This shell is the frame of a small outdoor steering servo, 200,000 a year, and closes between two covers on a 23 by 12.4 mm outline, 10.4 mm high; each cover is 21 by 10.4 mm inside, less a screw post across each corner that takes 3 mm off each wall in the upper cover and 2.3 mm in the lower. From the middle of its lower face, X toward the motor, the motor (10 mm round, 8 over flats, boss 3.6 by 0.6) hangs at X 6.2 and the position sensor (9 round, 3.5 deep, 3 mm bush, 1.2 mm peg at X -8.6) at X -5.4, both from Z 8.9, while a 1.2 mm gear pin, loaded sideways by up to 30 N, stands at X 0.6 from Z 7.4, its other end held in a socket in the upper cover from Z 19.2. A 9.7 mm gear turns on the pin from Z 10.02, another pushes down at X -5.4, Z 11.27, 1.2 mm screws pass at X ±9.9, Y ±4.6, and three 1.1 mm wires are gripped in the lower seam at the sensor end, in a notch 3.6 mm wide and 0.85 mm deep in the lower cover.

Everything hangs on where the pin and sensor sit, so one ABS moulding holds both seats, with all features drawn along Z.

- **Deck:** 1 mm thick under a 0.5 mm deep well, 10.2 mm across, that sinks the 9.7 mm gear.
- **Pin:** 1 mm of deck is too short a grip, so the 1.19 mm hole runs 2.6 mm down into the wall between motor and sensor.
- **Sensor:** six ribs in a 9.15 mm seat each give 0.1 mm and hold it firmly. The hole for its bush, with 0.02 mm of play, centres it, and a hole for the peg stops it turning.
- **Motor:** a flat-sided pocket with a small gap for glue; the boss hole centres it.
- **Thrust:** two 1.1 mm pads rise to Z 11.25, just under the second gear.
- **Covers:** lips 0.6 mm high locate the upper one with 0.06 mm play; posts 1 mm long locate the lower.
- **Wires:** a 0.2 mm ridge on the lower face bites into them.

CAD program (FreeCAD, mm):

```python
"""Middle case. Origin: middle of the lower seam face."""

import math
import FreeCAD as App
import Part
from FreeCAD import Vector

CASE_L = 23
CASE_W = 12.4
CORNER_R = 1
BOTTOM_H = 6
MIDDLE_H = 10.4
SCREW_INSET = 1.6
WALL = 1
DRAFT = 0.5
RIB_DRAFT = 1
INSIDE_R, LEAD_IN = 0.25, 0.3
BOTTOM_POST_LEG = 2.3
MIDDLE_POST_LEG = 3.7
LIP_L, LIP_T, LIP_H, LIP_PLAY, LIP_PITCH = 3, 0.9, 0.6, 0.06, 11.4  # lips that locate the top cover
WELL_R, WELL_DEPTH = 5.1, 0.5  # gear 1 runs in a well in the gear deck
SCREW_HOLE_D = 1.35
SEAM_Z = BOTTOM_H + MIDDLE_H
WELL_Z = SEAM_Z - WELL_DEPTH
ROOM_L, ROOM_W = CASE_L - 2 * WALL, CASE_W - 2 * WALL
SCREW_X, SCREW_Y = CASE_L / 2 - SCREW_INSET, CASE_W / 2 - SCREW_INSET
SCREW_PLACES = [(i * SCREW_X, j * SCREW_Y) for i in (-1, 1) for j in (-1, 1)]
LEAN = math.tan(math.radians(DRAFT))
RIB_LEAN = math.tan(math.radians(RIB_DRAFT))
STAGES = [(0.2, 9, 47, 1, 25, 0.06), (0.4, 7, 23, 1, 27.5, 0.04), (0.4, 7, 23, 2, 27.5, 0.04), (0.4, 7, 23, 4.2, 27.5, 0.04)]
CENTRES = [module * (pinion + wheel) / 2 for module, pinion, wheel, *_ in STAGES]
FACES = [stage[3] for stage in STAGES]
OUTPUT_X = -5.4
PIN_X = OUTPUT_X + CENTRES[3]
MOTOR_X = PIN_X + CENTRES[0]
PIN_HOLE_D = 1.19
PIN_GRIP = 2.6
THRUST_BOSS_R, THRUST_BOSS_H = 1.5, 0.1  # under gear 1
THRUST_PAD_D, THRUST_PAD_Y = 1.1, 2.15  # a push on the spline goes through gear 2's hub into these pads
THRUST_GAP = 0.02  # grease between the gears of a stack, and under it
WHEEL_GAP = 0.25
GEAR_1_Z = WELL_Z + THRUST_BOSS_H + THRUST_GAP
GEAR_2_Z = GEAR_1_Z + FACES[0] + WHEEL_GAP
MOTOR_D = 10
MOTOR_FLATS = 8
MOTOR_BOSS_D = 3.6
GLUE_GAP, LOCATING_PLAY = 0.08, 0.02
POT_D, POT_H, POT_SEAT_D = 9, 3.5, 9.15
CRUSH_RIBS, CRUSH_RIB_D, CRUSH = 6, 1, 0.1  # crush ribs in the seat, and how far they give
POT_BUSH_D = 3
POT_PEG_D, POT_PEG_R = 1.2, 3.2
MOUNT_Z = WELL_Z - WALL  # both bear on the underside of the gear deck
PARTITION_T = 1.2
PARTITION_X = MOTOR_X - MOTOR_FLATS / 2 - GLUE_GAP - PARTITION_T  # its face toward the potentiometer
RELIEF_D, RELIEF_X, RELIEF_Y = 2, -0.15, 4  # cores out the wall beside the potentiometer
JAW_L = 1.45
NOTCH_W = 3.6
RIDGE_R = 0.25
RIDGE_H = 0.2
JAW_X = JAW_L - CASE_L / 2  # the jaws' inner end
POST_L, POST_T, POST_H = 2.6, 1.08, 1  # posts that locate the bottom cover


def rounded_outline(centres, radius, z):
    """Arcs about the centres, given counterclockwise, joined by tangent lines."""
    count = len(centres)
    normals = []
    for i in range(count):
        (x1, y1), (x2, y2) = centres[i], centres[(i + 1) % count]
        normals.append(math.atan2(x1 - x2, y2 - y1))
    arcs = []
    for i, (x, y) in enumerate(centres):
        start = normals[i - 1]
        sweep = (normals[i] - start) % (2 * math.pi)
        arcs.append([Vector(x + radius * math.cos(a), y + radius * math.sin(a), z)
                     for a in (start, start + sweep / 2, start + sweep)])
    edges = []
    for i, arc in enumerate(arcs):
        edges.append(Part.Arc(*arc).toShape())
        edges.append(Part.LineSegment(arc[2], arcs[(i + 1) % count][0]).toShape())
    return Part.Wire(edges)


def rounded_prism(centres, radius, height):
    """A drafted prism with rounded corners, standing on z = 0."""
    return Part.makeLoft([rounded_outline(centres, radius, 0),
                          rounded_outline(centres, radius - height * LEAN, height)], True, True)


def bay_outline(play, corner_r, z):
    """The motor's outline, squared off toward the partition."""
    r = MOTOR_D / 2 + play
    flat = MOTOR_FLATS / 2 + play
    dx = flat - corner_r
    dy = math.sqrt((r - corner_r) ** 2 - dx ** 2)
    turn = math.atan2(dy, dx)
    s = corner_r * math.sqrt(0.5)

    def at(x, y):
        return Vector(MOTOR_X + x, y, z)

    def on_circle(angle):
        return at(r * math.cos(angle), r * math.sin(angle))

    def on_corner(side, angle):
        return at(dx + corner_r * math.cos(angle), side * (dy + corner_r * math.sin(angle)))

    middle = (turn + math.pi / 2) / 2
    left, low = -flat + corner_r, -r + corner_r
    return Part.Wire([
        Part.LineSegment(at(left, -r), at(0, -r)).toShape(),
        Part.Arc(at(0, -r), on_circle(-middle), on_circle(-turn)).toShape(),
        Part.Arc(on_circle(-turn), on_corner(-1, turn / 2), at(flat, -dy)).toShape(),
        Part.LineSegment(at(flat, -dy), at(flat, dy)).toShape(),
        Part.Arc(at(flat, dy), on_corner(1, turn / 2), on_circle(turn)).toShape(),
        Part.Arc(on_circle(turn), on_circle(middle), at(0, r)).toShape(),
        Part.LineSegment(at(0, r), at(left, r)).toShape(),
        Part.Arc(at(left, r), at(left - s, -low + s), at(-flat, -low)).toShape(),
        Part.LineSegment(at(-flat, -low), at(-flat, low)).toShape(),
        Part.Arc(at(-flat, low), at(left - s, low - s), at(left, -r)).toShape(),
    ])


def lead_post_places(inset):
    """Middles of the two screw posts at the lead end, moved inward; X of each runs along the post."""
    x, y = ROOM_L / 2 - BOTTOM_POST_LEG / 2 - inset / math.sqrt(2), ROOM_W / 2 - BOTTOM_POST_LEG / 2 - inset / math.sqrt(2)
    return [(Vector(-x, side * y, 0), side * 45) for side in (-1, 1)]


def locating_block(length, width, height):
    """A drafted block from z = 0 to the height, up or down, with a lead-in round its end."""
    sections = []
    for z in (0, height):
        x, y = length / 2 - abs(z) * RIB_LEAN, width / 2 - abs(z) * RIB_LEAN
        sections.append(Part.makePolygon([Vector(-x, -y, z), Vector(x, -y, z), Vector(x, y, z),
                                          Vector(-x, y, z), Vector(-x, -y, z)]))
    block = Part.makeLoft(sections, True, True)
    return block.makeChamfer(LEAD_IN / 2, [e for e in block.Edges if abs(e.CenterOfMass.z - height) < 0.01])


deck, well = MOUNT_Z - BOTTOM_H, WELL_Z - BOTTOM_H
x, y = CASE_L / 2 - CORNER_R, CASE_W / 2 - CORNER_R
case = rounded_prism([(-x, -y), (x, -y), (x, y), (-x, y)], CORNER_R, MIDDLE_H)

# Motor pocket
bay = Part.makeLoft([bay_outline(GLUE_GAP + deck * LEAN, 2 * INSIDE_R, 0),
                     bay_outline(GLUE_GAP, 2 * INSIDE_R - deck * LEAN, deck)], True, True)
bay = bay.makeFillet(INSIDE_R, [e for e in bay.Edges if e.CenterOfMass.z > deck - 0.01])
case = case.cut(bay)

# Room for legs and lead, ending at the clamp's upper jaw, and the potentiometer's seat above it
r = 2 * INSIDE_R
slant = ROOM_L / 2 + ROOM_W / 2 - MIDDLE_POST_LEG - r * math.sqrt(2)  # -x + y along the screw post
jaw_x, side_y, partition_x = JAW_X + r, ROOM_W / 2 - r, PARTITION_X - r
room = rounded_prism([(jaw_x, -(slant + jaw_x)), (side_y - slant, -side_y), (partition_x, -side_y),
                      (partition_x, side_y), (side_y - slant, side_y), (jaw_x, slant + jaw_x)], r, deck - POT_H)
case = case.cut(room)
seat_z = deck - POT_H
seat = Part.makeCylinder(POT_SEAT_D / 2, POT_H, Vector(OUTPUT_X, 0, seat_z))
for i in range(CRUSH_RIBS):
    angle = math.radians(180 / CRUSH_RIBS + i * 360 / CRUSH_RIBS)
    rib_r = (POT_D + CRUSH_RIB_D) / 2 - CRUSH
    seat = seat.cut(Part.makeCylinder(CRUSH_RIB_D / 2, POT_H,
                                      Vector(OUTPUT_X + rib_r * math.cos(angle), rib_r * math.sin(angle), seat_z)))
case = case.cut(seat)
case = case.cut(Part.makeCone((POT_SEAT_D + LOCATING_PLAY) / 2, (POT_D - LEAD_IN) / 2, 2 * LEAD_IN,
                              Vector(OUTPUT_X, 0, seat_z)))
for side in (-1, 1):
    case = case.cut(Part.makeCone(RELIEF_D / 2, RELIEF_D / 2 - POT_H * LEAN, POT_H,
                                  Vector(RELIEF_X, side * RELIEF_Y, seat_z)))

# Ways for the case screws: holes at the lead end, open grooves beside the motor
for x, y in SCREW_PLACES[:2]:
    case = case.cut(Part.makeCone(SCREW_HOLE_D / 2 + MIDDLE_H * LEAN, SCREW_HOLE_D / 2, MIDDLE_H, Vector(x, y, 0)))
for x, y in SCREW_PLACES[2:]:
    step = SCREW_INSET / math.sqrt(2)
    inner = (x - math.copysign(step, x), y - math.copysign(step, y))
    case = case.cut(rounded_prism([(x, y), inner], SCREW_HOLE_D / 2 + MIDDLE_H * LEAN, deck))
    case = case.cut(Part.makeCylinder(SCREW_HOLE_D / 2, MIDDLE_H, Vector(x, y, 0)))

# Lips that locate the top cover
inset = 2 * LIP_PLAY + LIP_T
lips = []
for i in (-1, 1):
    lips.append(locating_block(LIP_T, LIP_L, LIP_H).translated(Vector(i * (ROOM_L - inset) / 2, 0, MIDDLE_H)))
    for j in (-1, 1):
        lips.append(locating_block(LIP_L, LIP_T, LIP_H).translated(
            Vector(i * LIP_PITCH / 2, j * (ROOM_W - inset) / 2, MIDDLE_H)))
case = case.multiFuse(lips)

# Gear deck: well, thrust boss and pads, seats for motor boss, bush, peg and pin
case = case.cut(Part.makeCylinder(WELL_R, WELL_DEPTH, Vector(PIN_X, 0, well)))
case = case.fuse(Part.makeCylinder(THRUST_BOSS_R, THRUST_BOSS_H, Vector(PIN_X, 0, well)))
pad_h = GEAR_2_Z - THRUST_GAP - SEAM_Z
for side in (-1, 1):
    case = case.fuse(Part.makeCone(THRUST_PAD_D / 2, THRUST_PAD_D / 2 - pad_h * RIB_LEAN, pad_h,
                                   Vector(OUTPUT_X, side * THRUST_PAD_Y, MIDDLE_H)))
for x, diameter in ((MOTOR_X, MOTOR_BOSS_D), (OUTPUT_X, POT_BUSH_D), (OUTPUT_X - POT_PEG_R, POT_PEG_D)):
    place = Vector(x, 0, deck)
    case = case.cut(Part.makeCylinder((diameter + LOCATING_PLAY) / 2, WALL + WELL_DEPTH, place))
    case = case.cut(Part.makeCone((diameter + LEAD_IN) / 2, (diameter + LOCATING_PLAY) / 2, LEAD_IN, place))
pin_top = well + THRUST_BOSS_H
case = case.cut(Part.makeCylinder(PIN_HOLE_D / 2, PIN_GRIP, Vector(PIN_X, 0, pin_top - PIN_GRIP)))
case = case.cut(Part.makeCone(PIN_HOLE_D / 2, (PIN_HOLE_D + LEAD_IN) / 2, LEAD_IN, Vector(PIN_X, 0, pin_top - LEAD_IN)))

# Posts that locate the bottom cover
posts = []
for place, angle in lead_post_places(LIP_PLAY + LIP_T / 2):
    post = locating_block(POST_L, LIP_T, -POST_H)
    post.Placement = App.Placement(place, App.Rotation(Vector(0, 0, 1), angle))
    posts.append(post)
for side in (-1, 1):
    posts.append(locating_block(POST_T, POST_T, -POST_H).translated(
        Vector(PARTITION_X + POST_T / 2, side * (ROOM_W - 2 * LIP_PLAY - POST_T) / 2, 0)))
case = case.multiFuse(posts)

# Ridge on the upper jaw
ridge_l = NOTCH_W - LEAD_IN
case = case.fuse(Part.makeCylinder(RIDGE_R, ridge_l, Vector(JAW_X - JAW_L / 2, -ridge_l / 2, RIDGE_R - RIDGE_H),
                                   Vector(0, 1, 0)))

result = case.removeSplitter()
Part.show(result)
```
